This pinion takes a servo motor's torque to the large wheel that turns a robot on its base. All levels are distances below the motor's flange face.

The motor shaft is 35 mm in diameter, with a shoulder at 6 and its end at 75. It has a 10 x 8 x 56 key and an M12 thread in its end. The wheel has 78 teeth of module 2.5, its face runs from 132 to 157, and its axis is 130 mm away. A 6910 bearing (50 x 72 x 12) is available from 91 to 103, in a housing bored 72 mm right through. The pinion goes in and comes out through that bore, already fixed to its motor.

Peak torque is 44 N m and top speed 3,330 rpm, in both directions, in grease. The mesh should have about 0.12 mm of backlash. We build 800 robots a year, one pinion in each.

A 130 mm centre distance and a 78-tooth wheel leave 26 teeth for the pinion. Its tips measure 70 mm, so it passes the 72 mm housing with 1 mm a side.

The teeth work about 144 mm below the flange, far beyond the shaft's end. At 44 N m they push with 44 / 0.0325 = 1,350 N, too much leverage to leave to the motor's bearings. A ground 50 mm seat therefore puts the 6910 just above them, 47 mm from the middle of the teeth.

The long shank fits the shaft from its shoulder down. Below the shaft a 44 mm bore makes room for an end washer and screw, which clamp the pinion against the shoulder. The wall is 7 mm under the teeth and 2.5 mm at its thinnest, just above the bearing, where the torque brings only about 5 MPa.

The 28 mm face overlaps the wheel at both ends. The blank is 16MnCr5, turned, broached, hobbed and case-hardened. We grind the seats; a gear maker grinds the flanks. Each tooth is 0.06 mm thin, half of the backlash.

The part in CadQuery (millimetres):

```python
"""J1 pinion. z runs up from the floor under the robot; the motor's flange face lies at z = 403."""

import math
import cadquery as cq

EDGE = 0.5  # lead-in on turned ends, and the break on cut edges that a hand meets
PRESS = 0.01
J1_BACKLASH = 0.06  # off each tooth's thickness

# Motor shaft, and its DIN 6885 A key
SHAFT = 35
REACH = 75  # of the shaft
SHOULDER = 6
KEY_WIDTH = 10
KEY_WAY = 3.3  # the key's depth in the hub

MODULE = 2.5
COUNT = 26
PITCH_RADIUS = MODULE * COUNT / 2
TIP = MODULE * (COUNT + 2)
START = 245
TEETH_END = 273

J1_MOTOR_Z = 403
J1_WASHER_Z = J1_MOTOR_Z - REACH - 1
AT_6910 = 300
END = J1_MOTOR_Z - SHOULDER


def polar(radius, angle):
    return (radius * math.cos(math.radians(angle)), radius * math.sin(math.radians(angle)))


def half_tooth(module, pitch_radius, radius, thin):
    """Half the angle that a 20 degree involute tooth takes at a radius."""
    pressure = math.radians(20)
    there = math.acos(min(1, pitch_radius * math.cos(pressure) / radius))
    return (math.pi * module / 2 - thin) / 2 / pitch_radius + math.tan(pressure) - pressure - math.tan(there) + there


def flank(tip):
    """Points (radius, half angle) from root to tip."""
    root, top = PITCH_RADIUS - 1.25 * MODULE, PITCH_RADIUS + tip * MODULE
    radii = [root + (top - root) * k / 5 for k in range(6)]
    return [(q, math.degrees(half_tooth(MODULE, PITCH_RADIUS, q, J1_BACKLASH))) for q in radii]


def toothed(sketch, count, points):
    """Draws a wheel's section, with a tooth on +x."""
    step = 360 / count
    for k in range(count):
        rising = [polar(q, k * step - half) for q, half in points]
        falling = [polar(q, k * step + half) for q, half in reversed(points)]
        sketch = sketch.lineTo(*rising[0]) if k else sketch.moveTo(*rising[0])
        sketch = (
            sketch.spline(rising[1:], includeCurrent=True)
            .lineTo(*falling[0])
            .spline(falling[1:], includeCurrent=True)
        )
    return sketch.close()


# Turned blank: half section (radius, level)
bearing = (50 + PRESS) / 2
nose = 49 / 2
blank = (
    cq.Workplane("XZ")
    .polyline([
        (TIP / 2 - EDGE, START),
        (TIP / 2, START + EDGE),
        (TIP / 2, TEETH_END - EDGE),
        (TIP / 2 - EDGE, TEETH_END),
        (28, TEETH_END),
        (28, AT_6910 - EDGE),
        (28 - EDGE, AT_6910),
        (bearing, AT_6910),
        (bearing, AT_6910 + 12 - (bearing - nose)),
        (nose, AT_6910 + 12),
        (nose, END - EDGE),
        (nose - EDGE, END),
        (SHAFT / 2 + EDGE, END),
        (SHAFT / 2, END - EDGE),
        (SHAFT / 2, J1_WASHER_Z + EDGE),
        (SHAFT / 2 + EDGE, J1_WASHER_Z),
        (22, J1_WASHER_Z),
        (22, START + EDGE),
        (22 + EDGE, START),
    ])
    .close()
    .revolve(360, (0, 0), (0, 1))
)

# Tooth gaps
rim = cq.Workplane("XY", origin=(0, 0, START)).circle(TIP / 2 + 1)
gaps = toothed(rim, COUNT, flank(1.05)).extrude(TEETH_END - START)

keyway = cq.Workplane("XY", origin=(0, 0, START)).box(
    SHAFT / 2 + KEY_WAY, KEY_WIDTH, END - START, centered=(False, True, False)
)

result = blank.cut(gaps).cut(keyway)
```
